A ring of buoyancy foam in a flooded vehicle nose is held against a steel ballast ring by two long M5 screws. The foam crushes at 3 MPa, so something must carry the screw's clamp force past it.

- Foam thickness: 103 mm, between the steel ring and a 25 mm washer under the screw head.
- Hole through the foam: 8.5 mm.
- Clamp force: 2 kN per screw.
- Permanently wet in sea water, next to stainless steel.
- Two per vehicle, 24 a year.

Without a sleeve, 2 kN under the 25 mm washer would press the foam with 2,000 / 434 = 4.6 MPa, above its crushing strength. A plain tube, as long as the foam is thick, takes that force instead.

It is 8 mm outside and 6 mm inside. That leaves 0.25 mm a side in the foam and 0.5 mm around the M5 screw. The 1 mm wall has 22 mm² of section, so it carries 91 MPa.

316 stainless matches the metals around it in sea water. The piece is sawn from tube to 103 mm, tumbled to remove burrs and passivated. It needs no other machining.

The model, in CadQuery:

```python
"""Float sleeve."""

import cadquery as cq

S_BALLAST = 50
BALLAST_L = 40
FLOAT_FROM = S_BALLAST + BALLAST_L
FLOAT_TO = 193
FLOAT_L, SLEEVE_D, SLEEVE_WALL = FLOAT_TO - FLOAT_FROM, 8, 1
bore = SLEEVE_D - 2 * SLEEVE_WALL
outside = SLEEVE_D
thickness = FLOAT_L

result = (
    cq.Workplane("XY")
    .circle(outside / 2)
    .circle(bore / 2)
    .extrude(thickness)
)
```
